Two inductive switches watch a scissor lift, one for its top position and one for its lowered position. Each needs a support on the cart's steel deck, which may be tapped.

From the deck's top face:
- switch axis horizontal, 42.5 mm up;
- switch body M18 x 1, 65 mm long, held by two nuts 24 mm across flats and 4 mm thick;
- sensing face 4 mm from the passing steel target, adjustable, within a sensing range of 8 mm;
- nothing under the target may stand higher than 15 mm.

There is no working load, only vibration and the odd knock from a boot or tool. A technician must be able to unscrew the support from above with the switch in place. Quantity: 80 a year.

One bent angle of 4 mm S235 is stiff enough for a 60 g switch and survives a knock. Laser cutting and a single bend, 5 mm inside radius, need no special tooling.

The upright is 48 mm wide and 60.5 mm high, with an 18.5 mm hole at 42.5 mm. That leaves room all round for the 24 mm nuts, which clamp the switch from both sides and set its gap by the thread.

The 52 mm foot runs forward, under the switch. Its two 9 mm holes, 24 mm apart, lie 38 mm from the upright's back. With the sensing face 26 mm from the same plane, the M8 screws are ahead of the switch, and a key reaches them straight from above. The foot and low button heads stand 8.4 mm above the deck, so the target passes over them. The bracket is zinc plated.

The part in build123d (millimetres):

```python
"""Switch bracket."""

from math import cos, radians, sin
from build123d import *

DECK_TOP = 630
FLAT_T = 10
TRACK_H = 65
BASE_FLOOR = DECK_TOP + FLAT_T
PIVOT_Z = BASE_FLOOR + TRACK_H / 2
SWITCH_BRACKET_W, SWITCH_BRACKET_T, SWITCH_BRACKET_R, SWITCH_FOOT, SWITCH_BOLTS, SWITCH_FOOT_BOLT = 48, 4, 5, 52, 24, 38
SWITCH_D = 18
CLEAR = {3: 3.4, 5: 5.5, 6: 6.6, 8: 9, 10: 11, 12: 13.5, 16: 17.5}
STAND = (Align.CENTER, Align.MIN)
SIDES = (1, -1)


def pair(pitch, y=0):
    return [(side * pitch / 2, y) for side in SIDES]


def flange(thickness, radius, width, leg, angle=90, wider=0):
    """A bend and its leg, rising from the edge x = 0 of a sheet that lies on z = 0."""
    axis = Axis((0, 0, radius + thickness), (0, -1, 0))
    with BuildPart() as bent:
        with BuildSketch(Plane.YZ):
            Rectangle(width, thickness, align=STAND)
        revolve(axis=axis, revolution_arc=angle)
        end = Plane(Vertex(0, 0, 0).rotate(axis, angle).center(), (0, 1, 0), (cos(radians(angle)), 0, sin(radians(angle))))
        with BuildSketch(end):
            Rectangle(width, thickness, align=STAND)
        extrude(amount=leg)
        if wider:
            with BuildSketch(end.offset(thickness)):
                Rectangle(width + 2 * wider, thickness, align=STAND)
            extrude(amount=leg - thickness)
    return bent.part


def bent_bracket(width, foot, height, thickness, radius, foot_holes, wall_holes):
    """The foot runs toward -X. Holes: (diameter, places); the foot's are measured from the wall's outer face."""
    corner = thickness + radius
    with BuildPart() as bracket:
        Box(foot - corner, width, thickness, align=(Align.MAX, Align.CENTER, Align.MIN))
        add(flange(thickness, radius, width, height - corner))
        with Locations(*[(corner - back, y) for y, back in foot_holes[1]]):
            Hole(foot_holes[0] / 2)
        with Locations(*[Plane.YZ * Pos(*place) for place in wall_holes[1]]):
            Hole(wall_holes[0] / 2)
    return bracket.part


height = PIVOT_Z - DECK_TOP

result = bent_bracket(SWITCH_BRACKET_W, SWITCH_FOOT, height + SWITCH_D, SWITCH_BRACKET_T, SWITCH_BRACKET_R,
                    (CLEAR[8], pair(SWITCH_BOLTS, SWITCH_FOOT_BOLT)), (SWITCH_D + 0.5, [(0, height)]))
```
